- The turntable of a hand-wound gramophone, for records 250 and 300 mm across, at 78 rpm.
- A steel hub comes from below: a spigot 11.95 mm in diameter above a flange of 48 mm. The joint must pass the drive and the brake's pull for good.
- A felt mat, 243 mm across, is glued on top, so nothing may stand above the top face.
- The brake's pad presses outward at 123.5 mm radius. The pad is 6 mm high, from 4 to 10 mm below the top face.
- A lever crosses underneath, 14 mm below the top face.
- It must run flat and true; extra mass at the edge helps to steady the speed. The edge is on show.
- 400 a year.

A shallow dish does everything here: a flat top for the record, and a turned-down rim that stiffens it, adds mass at the edge and gives the brake its drum. I spin it from 1.5 mm mild steel, which needs only a simple former at this volume, and nickel plate it.

It is 250 mm across, as wide as the smaller record, which the mat carries to 3.5 mm from its edge. The rim is 8 mm deep in all and clears the lever by 6 mm. The inside corner has a radius of 3 mm, two thicknesses, for the spinning. That leaves the brake a straight band of 3.5 mm, narrow but enough for a light pad.

The centre hole is 12 mm, with a countersink 0.7 mm deep in the top. The hub's spigot is staked into it and finishes flush under the mat.

The model, in CadQuery:

```python
"""Platter, drawn upside down: its top face lies at z = -1.5, the disc's underside at z = 0, and the rim points to +z."""

import cadquery as cq

STAKE = 0.7
PLATTER_R = 125
SKIRT = 8
PLATTER_T = 1.5
HUB_SPIGOT = 12

result = (
    cq.Workplane("XY", origin=(0, 0, -PLATTER_T))
    .circle(PLATTER_R)
    .extrude(SKIRT)
    .faces("<Z")
    .edges()
    .fillet(3 * PLATTER_T)
    .faces(">Z")
    .shell(-PLATTER_T)
    # The countersink that a staked end fills.
    .faces("<Z")
    .workplane(origin=(0, 0, 0))
    .cskHole(HUB_SPIGOT, HUB_SPIGOT + 2 * STAKE, 90)
)
```
